- Front of a curtain robot's body, and support of the drive wheel's front bearing.
- Datum: x along the track from the middle, y rearward, z up from the underside. The body is 107 mm high; the front may reach y -27.
- Wheel: 34 mm diameter, axis z 99, front face y -16.5. Its bush, 10 mm outside and 4 long, has its rear face at y -16.8 and carries 20 N.
- Frame dowels: 2.6 mm, x ±15, z 75, tips at y -13.2.
- Side shells meet it at x ±33; their ears end at y -12.1.
- Rear housing: meets it at y 0 with a 1.8 mm wall, and is located by it at the underside.
- Four 2.9 mm thread-forming screws from behind, tips near y -21.4: x ±22.5, z 13.8; x ±15.5, z 82.5.
- USB-C socket: mouth z 5.7, centre y -16.2, facing down; plug body 12.35 x 6.5. Lamps at x ±12.8, y -16.7 shine down.
- Main board: front face y -14.6, lower edge z 6.9.
- Switch knob: 9.4 x 5.1, on a flange 19.6 x 8 x 1 inside, z 18.9, moves 2 mm each way.
- 60,000 a year, indoors.

The cover is seen and also carries a bearing, so it is moulded in ABS with a 1.8 mm wall. The wall rises as an arch in front of the wheel, and a boss behind it takes the bush. Six crush ribs stand 0.07 mm into the bush and hold it without a tight bore tolerance; at least 1.2 mm of wall remains in front of it.

Side shells would be a poor reference for the wheel, so two sockets fit the frame's dowels with 0.05 mm of play. Four bosses give the case screws about 9 mm of thread and keep screws out of the face.

Charging recess and lamp holes face down, across the mould's draw, so one slide forms them all. The recess is 18 x 7.1 mm and leaves the plug 0.3 mm front and back. The switch opening, 14.6 x 5.6 mm, clears the knob at both ends of its travel, and two rails inside guide the knob's flange.

CAD program (FreeCAD, mm):

```python
"""Front cover."""

import math
import FreeCAD as App
import Part
from FreeCAD import Vector

HEIGHT = 107
WIDTH = 80
DEPTH = 47  # the back mirrors the front
CORNER_LOW = 22
CORNER_TOP = 19
BULGE = 55  # radius on which the rim is crowned from front to back
LOBE_Y = 21.2  # half depth of a side shell
LOBE_EDGE = 4
WALL = 1.8
RIB = 1.1
DRAFT = 0.6  # degrees
SLOPE = math.tan(math.radians(DRAFT))
PLAY = 0.2  # between moulded pieces that slide
PANEL_X = 33  # half width
PANEL_LOW = 16  # where its sides turn into the 45 degree corners
PANEL_TOP = 92.5
PANEL_R_LOW = 15
PANEL_R_TOP = 9
PANEL_EDGE = 2.6
ROLL_LOW, ROLL_TOP = 7, 9.5  # where it rolls over into underside and top
SKIRT = 1  # how far a cover reaches in past the side shell's wall
ARCH_W, ARCH_R, ARCH_SHOULDER = 37, 26, 7
ARCH_TOP = 111
ARCH_Y = 22
ARCH_EDGE = 2.8
ARCH_BLEND = 2.5
AXLE_Z = 99
WHEEL_D = 34
TYRE_W = 32
HUB_L = TYRE_W + 1  # it stands out at both ends and takes the thrust
BUSH_D = 10
BUSH_L = 4
CRUSH_RIBS, CRUSH, CRUSH_R = 6, 0.07, 0.25  # they stand so far into the bush
END_PLAY = 0.3
WELL_R = WHEEL_D / 2 + 0.8
WELL_Y = HUB_L / 2 + 0.5
WELL_MOUTH = 16.4  # half length of the opening in the top
WELL_WALL, WELL_LOW = 1.4, 94
DOWELS = [(-15, 75), (15, 75)]
DOWEL_D = 2.6
LOCATE = 0.05  # play of registers and dowels
CHANNEL_Y = 10.5  # half width of the channel inside a side shell, at the skin
CHANNEL_WALL = 1.8
HORN_X, HEEL_X = 19.5, 18  # where the shell ends at top and bottom
CASE_SCREWS = [(-22.5, 13.8), (22.5, 13.8), (-15.5, 82.5), (15.5, 82.5)]
FRAME_T = 1.5
FRAME_Y = -6.7  # rear face of its plate
BOARD_Y, BOARD_T = -13, 1.6
TONGUE_LOW = 6.9
USB_W = 8.94
USB_H = 3.2
SWITCH_Z = 18.9
OPENING_W, OPENING_H = 14.6, 5.6
FLANGE_W, FLANGE_H, FLANGE_T = 19.6, 8, 1
MARK_Z, MARK_X, MARK_DEEP = 11.9, 6, 0.2
PORT_W, PORT_D, PORT_H, PORT_EDGE = 18, 7.1, 5.6, 0.4  # takes a USB-C plug body of 12.35 x 6.5
PORT_Y = BOARD_Y - BOARD_T - USB_H / 2
LAMP_X, LAMP_Y, LAMP_D = 12.8, -16.7, 3.2
SLIDE_SWITCH_TRAVEL = 2  # travel from one position to the next
CASE_SCREW = dict(d=2.9, length=35, head=5.5, high=2.4, pilot=2.3, clear=3.2)
FRONT = Vector(0, -1, 0)


def arc(center, radius, start, end):
    """An arc of less than half a turn, from one direction to another."""
    start, end = Vector(start).normalize(), Vector(end).normalize()
    middle = (start + end).normalize()
    return Part.Arc(center + start * radius, center + middle * radius, center + end * radius).toShape()


def outline(*parts):
    """A closed wire through arcs and corner points, with straight lines between them."""
    ends = []
    for part in parts:
        if isinstance(part, Vector):
            ends.append((part, part))
        else:
            ends.append((part.valueAt(part.FirstParameter), part.valueAt(part.LastParameter)))
    edges = []
    for i, part in enumerate(parts):
        if not isinstance(part, Vector):
            edges.append(part)
        end, following = ends[i][1], ends[(i + 1) % len(parts)][0]
        if end.distanceToPoint(following) > 1e-6:
            edges.append(Part.makeLine(end, following))
    return Part.Wire(edges)


def pin(x, z, radius, y, to_y):
    """A round post along y that narrows with the draft; its seam is at the bottom."""
    base, way, length = Vector(x, y, z), Vector(0, to_y - y, 0), abs(to_y - y)
    return Part.makeCone(radius, radius - length * SLOPE, length, base, way).rotated(base, way, 90)


def block(x, z, width, height, y, to_y):
    """A rectangular block along y that narrows with the draft."""
    ends = []
    for at in (y, to_y):
        w, h = width / 2 - abs(at - y) * SLOPE, height / 2 - abs(at - y) * SLOPE
        corners = [(-1, -1), (1, -1), (1, 1), (-1, 1), (-1, -1)]
        ends.append(Part.makePolygon([Vector(x + i * w, at, z + k * h) for i, k in corners]))
    return Part.makeLoft(ends, True, True)


def edges_on(shape, *bodies):
    """The edges of a shape that lie on the skins of all the bodies."""
    found = []
    for edge in shape.Edges:
        middle = Part.Vertex(edge.valueAt((edge.FirstParameter + edge.LastParameter) / 2))
        if all(min(shell.distToShape(middle)[0] for shell in body.Shells) < 0.01 for body in bodies):
            found.append(edge)
    return found


def channel_out(x):
    """Half width at x over the walls of a side shell's channel, which carry its ears."""
    return CHANNEL_Y + CHANNEL_WALL - (x + WIDTH / 2) * SLOPE


def lobe_section(inset, to_x, z):
    center = Vector(BULGE - WIDTH / 2, 0, z)
    y = LOBE_Y - LOBE_EDGE
    x = -math.sqrt((BULGE - LOBE_EDGE) ** 2 - y**2)
    rear, front = Vector(x, y, 0), Vector(x, -y, 0)
    return Part.Face(outline(
        Vector(to_x, LOBE_Y - inset, z),
        arc(center + rear, LOBE_EDGE - inset, Vector(0, 1, 0), rear),
        arc(center, BULGE - inset, rear, front),
        arc(center + front, LOBE_EDGE - inset, front, Vector(0, -1, 0)),
        Vector(to_x, inset - LOBE_Y, z),
    ))


def lobe(inset=0.0):
    """The left half of the crowned body, so far under its surface."""
    half = lobe_section(inset, 0, CORNER_LOW).extrude(Vector(0, 0, HEIGHT - CORNER_LOW - CORNER_TOP))
    pieces = []
    for radius, z, way in ((CORNER_LOW, CORNER_LOW, -1), (CORNER_TOP, HEIGHT - CORNER_TOP, 1)):
        x = radius - WIDTH / 2
        corner, axis = Vector(x, 0, z), Vector(0, way, 0)
        section = lobe_section(inset, x, z)
        pieces.append(section.revolve(corner, axis, 90))
        pieces.append(section.rotated(corner, axis, 90).extrude(Vector(-x, 0, 0)))
    return half.fuse(pieces).removeSplitter()


def panel_outline(grow, y):
    """Outline of the raised panel at y, grown by so much."""
    run, turn = CORNER_LOW, math.tan(math.radians(22.5))
    x = PANEL_X - run + grow * turn
    low, top = PANEL_LOW - run - grow, PANEL_TOP + run + grow
    x_low, z_low = PANEL_X - PANEL_R_LOW, PANEL_LOW + PANEL_R_LOW * turn
    x_top, z_top = PANEL_X - PANEL_R_TOP, PANEL_TOP - PANEL_R_TOP * turn
    return outline(
        Vector(x, y, low),
        arc(Vector(x_low, y, z_low), PANEL_R_LOW + grow, Vector(1, 0, -1), Vector(1, 0, 0)),
        arc(Vector(x_top, y, z_top), PANEL_R_TOP + grow, Vector(1, 0, 0), Vector(1, 0, 1)),
        Vector(x, y, top),
        Vector(-x, y, top),
        arc(Vector(-x_top, y, z_top), PANEL_R_TOP + grow, Vector(-1, 0, 1), Vector(-1, 0, 0)),
        arc(Vector(-x_low, y, z_low), PANEL_R_LOW + grow, Vector(-1, 0, 0), Vector(-1, 0, -1)),
        Vector(-x, y, low),
    )


def arch_outline(grow, y):
    """Outline of the arch at y, grown by so much."""
    center = Vector(0, y, ARCH_TOP - ARCH_R)
    x = ARCH_W / 2 - ARCH_SHOULDER
    z = math.sqrt((ARCH_R - ARCH_SHOULDER) ** 2 - x**2)
    right, left = Vector(x, 0, z), Vector(-x, 0, z)
    return outline(
        center + Vector(ARCH_W / 2 + grow, 0, 0),
        arc(center + right, ARCH_SHOULDER + grow, Vector(1, 0, 0), right),
        arc(center, ARCH_R + grow, right, left),
        arc(center + left, ARCH_SHOULDER + grow, left, Vector(-1, 0, 0)),
        center - Vector(ARCH_W / 2 + grow, 0, 0),
    )


def cover_body(inset=0.0):
    """A cover as one solid, so far under its surface: the panel, rolled over at top and bottom, and the arch."""
    face, crown = DEPTH / 2 - inset, BULGE - inset
    grow, length = WELL_Y * SLOPE - inset, ARCH_Y - inset
    arch = Part.makeLoft([arch_outline(grow, 0), arch_outline(grow - length * SLOPE, -length)], True, True)
    rim = [e for e in arch.Edges
           if e.CenterOfMass.y < 0.01 - length and e.CenterOfMass.z > ARCH_TOP - ARCH_R + 0.1]
    arch = arch.makeFillet(ARCH_EDGE - inset, rim)

    low, top = Vector(-WIDTH / 2, 0, BULGE), Vector(-WIDTH / 2, 0, HEIGHT - BULGE)
    y = DEPTH / 2 - ROLL_LOW
    to_low = Vector(0, -y, -math.sqrt((BULGE - ROLL_LOW) ** 2 - y**2))
    y = DEPTH / 2 - ROLL_TOP
    to_top = Vector(0, -y, math.sqrt((BULGE - ROLL_TOP) ** 2 - y**2))
    profile = outline(
        arc(low, crown, Vector(0, 0, -1), to_low),
        arc(low + to_low, ROLL_LOW - inset, to_low, FRONT),
        arc(top + to_top, ROLL_TOP - inset, FRONT, to_top),
        arc(top, crown, to_top, Vector(0, 0, 1)),
    )
    grow, length = LOBE_Y * SLOPE - inset, DEPTH / 2 + 1
    sides = Part.makeLoft([panel_outline(grow, 0), panel_outline(grow - length * SLOPE, -length)], True, True)
    panel = Part.Face(profile).extrude(Vector(WIDTH, 0, 0)).common(sides)
    upright = [e for e in panel.Edges if e.CenterOfMass.y < 0.01 - face and e.BoundBox.ZLength > 60]
    panel = panel.makeFillet(PANEL_EDGE - inset, upright)

    cover = panel.fuse(arch).removeSplitter()
    if not inset:
        cover = cover.makeFillet(ARCH_BLEND, [e for e in edges_on(cover, arch, panel) if e.CenterOfMass.y < -0.1])
    return cover


def cover_openings():
    """What the wheel and the two side shells take away from a cover."""
    room = pin(0, AXLE_Z, WELL_R + WELL_Y * SLOPE, 0, -WELL_Y)
    mouth = block(0, AXLE_Z + WHEEL_D / 2, 2 * WELL_MOUTH, WHEEL_D, 0, -WELL_Y)
    sides = [block(way * (HORN_X - PLAY + WIDTH / 4), AXLE_Z, WIDTH / 2, WHEEL_D, 0, -channel_out(-HORN_X) - PLAY)
             for way in (-1, 1)]
    return room.fuse([mouth] + sides).removeSplitter()


def cover_shell(body, middle):
    """What front cover and rear housing have in common."""
    well = pin(0, AXLE_Z, WELL_R + WELL_WALL + DEPTH / 2 * SLOPE, -DEPTH / 2, 0)
    well = well.cut(pin(0, AXLE_Z, WELL_R - 2 * PLAY + DEPTH / 2 * SLOPE, 0, -DEPTH / 2))
    well = well.common(block(0, WELL_LOW + WHEEL_D / 2, WIDTH, WHEEL_D, -DEPTH / 2, 0))
    well = well.common(middle)
    left = lobe(WALL + SKIRT)
    right = left.rotated(Vector(0, 0, 0), Vector(0, 0, 1), 180)
    shell = body.cut(cover_body(WALL)).cut(left).cut(right)
    return shell.fuse(well).removeSplitter().cut(cover_openings()).removeSplitter()


def port_and_lamp_holes():
    """The charging recess and the two lamp holes, from below."""
    x, y = PORT_W / 2 + PORT_H * SLOPE - 0.6, PORT_D / 2 + PORT_H * SLOPE - 0.6
    ways = [Vector(1, 0, 0), Vector(0, 1, 0), Vector(-1, 0, 0), Vector(0, -1, 0)]
    ends = []
    for z in (0, PORT_H):
        corners = [Vector(i * x, PORT_Y + k * y, z) for i, k in ((1, 1), (-1, 1), (-1, -1), (1, -1))]
        ends.append(outline(*[arc(corners[i], 0.6 - z * SLOPE, ways[i], ways[(i + 1) % 4]) for i in range(4)]))
    holes = [Part.makeLoft(ends, True, True)]
    for x in (-LAMP_X, LAMP_X):
        holes.append(Part.makeCylinder(LAMP_D / 2, PORT_H + 1, Vector(x, LAMP_Y, 0)))
    return Part.makeCompound(holes)


inner, root, socket_y = WALL - DEPTH / 2, WALL / 2 - DEPTH / 2, FRAME_Y - FRAME_T - 2 * PLAY
body, middle = cover_body(), cover_body(WALL / 2)

fittings = [pin(x, z, CASE_SCREW["d"] + 0.1, root, -channel_out(-abs(x))) for x, z in CASE_SCREWS]
# housing of the wheel's bush
fittings.append(pin(0, AXLE_Z, BUSH_D / 2 + 1.3, root, -HUB_L / 2 - END_PLAY))
# sockets of the frame's dowels
fittings += [pin(x, z, DOWEL_D / 2 + RIB + 0.1, root, socket_y) for x, z in DOWELS]
# walls of the charging recess
fittings.append(block(0, 0, PORT_W + 2.6, 2 * (TONGUE_LOW - PLAY), root, PORT_Y + PORT_D / 2 + 1.2))
# rails of the switch cap
for way in (-1, 1):
    z = SWITCH_Z + way * (FLANGE_H / 2 + PLAY + RIB / 2)
    fittings.append(block(0, z, FLANGE_W + 2 * SLIDE_SWITCH_TRAVEL, RIB, root, root + WALL / 2 + FLANGE_T + 0.5))
fittings = [fitting.common(middle) for fitting in fittings]

cover = cover_shell(body, middle).fuse(fittings).removeSplitter()

# lip that locates the rear housing
points = [(-12, WALL + 1), (-4, WALL - 0.4), (0, WALL - 0.4), (0, WALL + 0.1), (1.5, WALL + 0.15), (1.5, WALL + 1.1), (-12, WALL + 1.3)]
lip = Part.Face(Part.makePolygon([Vector(4 - HEEL_X, y, z) for y, z in points + points[:1]]))
cover = cover.fuse(lip.extrude(Vector(2 * (HEEL_X - 4), 0, 0))).removeSplitter()

bores = []
for x, z in CASE_SCREWS:
    mouth = -channel_out(-abs(x))
    bores.append(pin(x, z, CASE_SCREW["pilot"] / 2 + 0.03, mouth, inner - 0.3))
    bores.append(Part.makeCone(CASE_SCREW["pilot"] / 2 + 0.4, CASE_SCREW["pilot"] / 2 - 0.1, 0.5, Vector(x, mouth, z), FRONT))
for x, z in DOWELS:
    bore = (DOWEL_D + LOCATE) / 2
    bores.append(pin(x, z, bore, socket_y, inner))
    bores.append(Part.makeCone(bore + 0.3, bore - 0.1, 0.4, Vector(x, socket_y, z), FRONT))
bush = Vector(0, -HUB_L / 2 - END_PLAY, AXLE_Z)
bores.append(Part.makeCone(BUSH_D / 2 + 0.4, BUSH_D / 2 - 0.3, 0.7, bush, FRONT))
rib = Part.makeCylinder(CRUSH_R, BUSH_L, bush + Vector(BUSH_D / 2 - CRUSH + CRUSH_R, -BUSH_L, 0), Vector(0, 1, 0))
ribs = [rib.rotated(bush, Vector(0, 1, 0), i * 360 / CRUSH_RIBS) for i in range(CRUSH_RIBS)]
bores.append(Part.makeCylinder(BUSH_D / 2 + CRUSH, BUSH_L, bush, FRONT).cut(ribs))
for bore in bores:
    cover = cover.cut(bore)

holes = port_and_lamp_holes()
cover = cover.cut(holes).removeSplitter()
cover = cover.makeFillet(PORT_EDGE, edges_on(cover, holes, body))

# notch for the socket
notch = Vector(-USB_W / 2 - 2 * PLAY, PORT_Y - USB_H / 2 - 2 * PLAY, PORT_H + 1 - 1.1)
cover = cover.cut(Part.makeBox(USB_W + 4 * PLAY, PORT_D + 2, 2.2, notch))

r = OPENING_H / 2
x = OPENING_W / 2 - r
ends = [
    Part.Arc(
        Vector(way * x, inner, SWITCH_Z - way * r),
        Vector(way * (x + r), inner, SWITCH_Z),
        Vector(way * x, inner, SWITCH_Z + way * r),
    ).toShape()
    for way in (1, -1)
]
cover = cover.cut(Part.Face(outline(*ends)).extrude(Vector(0, -WALL, 0)))
rim = [e for e in cover.Edges
       if abs(e.CenterOfMass.y + DEPTH / 2) < 0.01
       and abs(e.CenterOfMass.x) < OPENING_W / 2
       and abs(e.CenterOfMass.z - SWITCH_Z) < OPENING_H]
cover = cover.makeChamfer(0.25, rim)

# the switch's three positions: left, stop, right
arrow = [(-2, -0.3), (0.7, -0.3), (0.7, -0.9), (2, 0), (0.7, 0.9), (0.7, 0.3), (-2, 0.3), (-2, -0.3)]
marks = []
for way in (-1, 1):
    marks.append(Part.makeBox(0.6, MARK_DEEP, 2.4, Vector(way * 0.6 - 0.3, -DEPTH / 2, MARK_Z - 1.2)))
    wire = Part.makePolygon([Vector(way * (MARK_X + x), MARK_DEEP - DEPTH / 2, MARK_Z + z) for x, z in arrow])
    marks.append(Part.Face(wire).extrude(Vector(0, -MARK_DEEP, 0)))
cover = cover.cut(marks)

result = cover.removeSplitter()
Part.show(result)
```
